The last gear of a steering servo turns the horn: 2.94 N·m at stall, with 118 N of side pull at the shaft's tip. Heights are in mm from the servo's underside.
- Driving pinion: 13 teeth, module 0.6, 20°, shifted +0.4, 16.2 away, from 39.9 to 46.9. A Ø22.6 wheel sits on top of it, up to 50.4.
- Lower bearing 8x16x5 from 38.7, its inner ring on a fixed post.
- Upper bearing 8x14x4 from 52, its outer ring in the cover. An O-ring for an 8 mm shaft runs at 56.3–57.7.
- Potentiometer shaft, Ø4, rising through the post to 46.5. Its last 4.5 mm are slit, with flats 3 apart; it must follow without play.
- Horn: 15-tooth spline, Ø7.9, tip at 65, M3 screw.
- Stops: cover lugs from 46.8 up, radii 7.4 to 14.2, facing a Ø3.2 contact at ±70° from the side away from the pinion.

10,000 a year, greased.

Teeth, shaft, spline, stop and socket all run along one direction, and a press die can form them in one piece. So this is sintered steel, then drilled and tapped, induction hardened, and ground only at the two bearing seats.

The centres give 41 teeth. The force on them is 2.94 N·m / 12.3 mm = 239 N, and a 6.5 mm face meets the pinion over 6.3 mm: about 190 MPa at the root with a form factor of 3.

The lower bearing sits 4 mm up inside the gear, pressed in by its outer ring, with 3.3 mm of steel between it and the tooth roots. The 7.98 mm journal slides in the upper bearing, and its 8.8 mm shoulder stops 0.2 mm short of the inner ring.

A 3.2 mm peg at radius 8.5 rises 3 mm from the upper face and meets the lugs.

The socket tapers by 5° and is 0.15 mm tight at the ends of the flats, so the slit shaft springs shut and has no play. The M3 thread is 7 mm deep.

CAD program (CadQuery, mm):

```python
"""Output gear. Gear, stop peg, shaft and spline in one."""

from math import acos, cos, degrees, hypot, pi, radians, sin, sqrt, tan
import cadquery as cq

LEAD_IN = 0.3


class Teeth:
    """Involute teeth; shift, addendum and root radius in modules, backlash in mm off the tooth's thickness."""

    def __init__(self, module, count, shift, pressure=20, backlash=0.035, addendum=1, root_r=0):
        self.module = module
        self.count = count
        self.shift = shift
        self.pressure = pressure
        self.backlash = backlash
        self.addendum = addendum
        self.root_r = root_r

    @property
    def tip_d(self):
        return self.module * (self.count + 2 * self.addendum + 2 * self.shift)

    @property
    def root_d(self):
        return self.module * (self.count - 2.5 + 2 * self.shift)

    @property
    def base_d(self):
        return self.module * self.count * cos(radians(self.pressure))

    def half_angle(self, d):
        """Half the angle that a tooth spans at diameter d, in degrees."""
        angle, there = radians(self.pressure), acos(min(self.base_d / d, 1))
        thickness = self.module * (pi / 2 + 2 * self.shift * tan(angle)) - self.backlash
        return degrees(thickness / (self.module * self.count) + tan(angle) - angle - tan(there) + there)


def sintered_mesh(module, pinion, wheel, shift=0.4):
    """Teeth that a die forms, to be hardened: round roots, and the pinion's tips cut back to a land of over 0.4 module."""
    form = {"backlash": 0.03, "root_r": 0.3}
    return Teeth(module, pinion, shift, addendum=0.9, **form), Teeth(module, wheel, -shift, **form)


class Bearing:
    """A shielded ball bearing; its shields lie between inner_d and outer_d."""

    def __init__(self, bore, d, width, inner_d, outer_d):
        self.bore = bore
        self.d = d
        self.width = width
        self.inner_d = inner_d
        self.outer_d = outer_d


OUTPUT_WHEEL = sintered_mesh(0.6, 13, 41)[1]
ROOT_R = 0.5
SPLINE = Teeth(0.5, 15, 0, pressure=30, backlash=0.02)  # the 15-tooth spline of large servo horns
SPLINE_D, SPLINE_ROOT_D, SPLINE_L, SPLINE_CHAMFER, Z_SPLINE_TOP = 7.9, 6.7, 6.5, 0.5, 65
HORN_THREAD, HORN_THREAD_L, HORN_TAP_DRILL, HORN_DRILL_L, HORN_SINK_D = 3, 7, 2.5, 9, 3.6  # M3 horn screw, depth
Z_OUTPUT, OUTPUT_FACE = 39.7, 6.5
SOCKET_L, SOCKET_DRAFT, SOCKET_PLAY, FLATS_PRESS = 3, 5, 0.1, 0.15  # its taper springs the potentiometer's slit shaft shut
STOP_R, STOP_D, STOP_H = 8.5, 3.2, 3  # the peg on the gear that meets the cover's lugs
LOW_BEARING, Z_LOW_BEARING = Bearing(8, 16, 5, 10.6, 13.4), 38.7  # 688ZZ
HIGH_BEARING, Z_HIGH_BEARING = Bearing(8, 14, 4, 10, 12.4), 52  # MR148ZZ
GEAR_SEAT_D, JOURNAL_D = LOW_BEARING.d - 0.01, HIGH_BEARING.bore - 0.02  # ground, N6 and f6
OUTPUT_FLOAT = 0.2  # between the shaft's shoulder and the upper bearing
SHAFT_SHOULDER_D = 8.8
GEAR_SHOULDER_D = 14.4
RELIEF = 0.3
Z_POST = Z_LOW_BEARING + LOW_BEARING.width
GEAR_SEAT_L, Z_SHOULDER = Z_POST - Z_OUTPUT, Z_HIGH_BEARING - OUTPUT_FLOAT
POT_SHAFT_D = 4
POT_FLATS = 3
Z_POT_TIP = 46.5


def lean(height, angle):
    return height * tan(radians(angle))


def polar(d, angle):
    return d / 2 * cos(radians(angle)), d / 2 * sin(radians(angle))


def section(points):
    """Half section of a round feature from (diameter, z) points, about the upright axis."""
    return cq.Workplane("XZ").polyline([(d / 2, z) for d, z in points]).close()


def toothed(teeth, root_d=None, tip_d=None):
    """Outline of a gear with a tooth on +x, cut off at other diameters if these are given."""
    root_d, tip_d = root_d or teeth.root_d, tip_d or teeth.tip_d
    start_d, pitch = max(root_d, teeth.base_d), 360 / teeth.count
    steps = [start_d + (tip_d - start_d) * share for share in (0, 0.15, 0.4, 0.7, 1)]
    foot, crest = teeth.half_angle(start_d), teeth.half_angle(tip_d)
    path = cq.Workplane("XY").moveTo(*polar(root_d, -foot))
    for k in range(teeth.count):
        mid = k * pitch
        if start_d > root_d:
            path = path.lineTo(*polar(start_d, mid - foot))
        path = path.spline([polar(d, mid - teeth.half_angle(d)) for d in steps[1:]], includeCurrent=True)
        path = path.threePointArc(polar(tip_d, mid), polar(tip_d, mid + crest))
        path = path.spline([polar(d, mid + teeth.half_angle(d)) for d in steps[-2::-1]], includeCurrent=True)
        if start_d > root_d:
            path = path.lineTo(*polar(root_d, mid + foot))
        path = path.threePointArc(polar(root_d, mid + pitch / 2), polar(root_d, mid + pitch - foot))
    outline = cq.Face.makeFromWires(path.close().val())
    if teeth.root_r:
        roots = [v for v in outline.Vertices() if hypot(v.X, v.Y) < root_d / 2 + 0.01]
        outline = outline.fillet2D(teeth.root_r * teeth.module, roots)
    return cq.Workplane("XY").add(outline)


def flatted(z, d=POT_SHAFT_D, across=POT_FLATS):
    """Section of the potentiometer's shaft."""
    x, y = across / 2, sqrt(d**2 - across**2) / 2
    return (
        cq.Workplane("XY", origin=(0, 0, z))
        .moveTo(x, -y)
        .lineTo(x, y)
        .threePointArc((0, d / 2), (-x, y))
        .lineTo(-x, -y)
        .threePointArc((0, -d / 2), (x, -y))
        .close()
        .val()
    )


def socket_section(z, wider=0):
    """Section of the output gear's socket at z over its underside: tight on the ends of the flats, and free of the round."""
    z_end, z_grip = GEAR_SEAT_L + RELIEF + SOCKET_L, Z_POT_TIP - LEAD_IN - Z_OUTPUT
    d, across = POT_SHAFT_D + SOCKET_PLAY + 2 * lean(z_end - z, SOCKET_DRAFT), POT_FLATS - FLATS_PRESS + 2 * lean(z_grip - z, SOCKET_DRAFT)
    return flatted(z, d + wider, across + wider)


def output_compact(stock=0, spline_l=SPLINE_L):
    """The output gear as it is pressed, with stock on the diameters of its bearing seats; the origin is at the gear's underside."""
    shoulder, z_spline, floor = Z_SHOULDER - Z_OUTPUT, Z_SPLINE_TOP - SPLINE_L - Z_OUTPUT, GEAR_SEAT_L + RELIEF
    journal, bore, top = JOURNAL_D + stock, GEAR_SEAT_D - stock, z_spline + spline_l
    shaft = [(0, OUTPUT_FACE), (SHAFT_SHOULDER_D, OUTPUT_FACE), (SHAFT_SHOULDER_D, shoulder), (journal, shoulder), (journal, z_spline - 2 * LEAD_IN)]
    shaft += [(SPLINE_D, z_spline - LEAD_IN), (SPLINE_D, top - SPLINE_CHAMFER), (SPLINE_D - 2 * SPLINE_CHAMFER, top), (0, top)]
    peg = cq.Workplane("XY", origin=(-STOP_R, 0, OUTPUT_FACE)).circle(STOP_D / 2).extrude(STOP_H)
    gear = toothed(OUTPUT_WHEEL).extrude(OUTPUT_FACE).union(section(shaft).revolve()).union(peg)
    gear = gear.edges().filter(lambda edge: edge.IsClosed()).edges("<Z").fillet(ROOT_R)
    gaps = (
        cq.Workplane("XY")
        .circle(SHAFT_SHOULDER_D / 2)
        .extrude(spline_l + 1)
        .cut(toothed(SPLINE, SPLINE_ROOT_D, SPLINE_D + 0.05).extrude(spline_l + 1))
    )
    gear = gear.cut(gaps.translate((0, 0, z_spline)))

    # Seat of the lower bearing
    recess = [(0, 0), (GEAR_SEAT_D + 2 * LEAD_IN, 0), (bore, LEAD_IN), (bore, GEAR_SEAT_L), (GEAR_SHOULDER_D, GEAR_SEAT_L)]
    gear = gear.cut(section([*recess, (GEAR_SHOULDER_D - 0.1, floor), (0, floor)]).revolve())

    # Socket of the potentiometer's shaft, whose flats meet its funnel when the bearing is half way down the post
    funnel = [socket_section(floor, 2 * LEAD_IN), socket_section(floor + 2 * LEAD_IN), socket_section(floor + SOCKET_L)]
    return gear.cut(cq.Workplane(obj=cq.Solid.makeLoft(funnel, True)))


top = Z_SPLINE_TOP - Z_OUTPUT

# Thread of the horn's screw, countersunk
z_thread, z_drill = top - HORN_THREAD_L, top - HORN_DRILL_L
hole = [(0, top), (HORN_SINK_D, top), (HORN_THREAD, top - (HORN_SINK_D - HORN_THREAD) / 2), (HORN_THREAD, z_thread)]
hole += [(HORN_TAP_DRILL, z_thread), (HORN_TAP_DRILL, z_drill), (0, z_drill - HORN_TAP_DRILL / 2 / tan(radians(59)))]

result = output_compact().cut(section(hole).revolve())
```
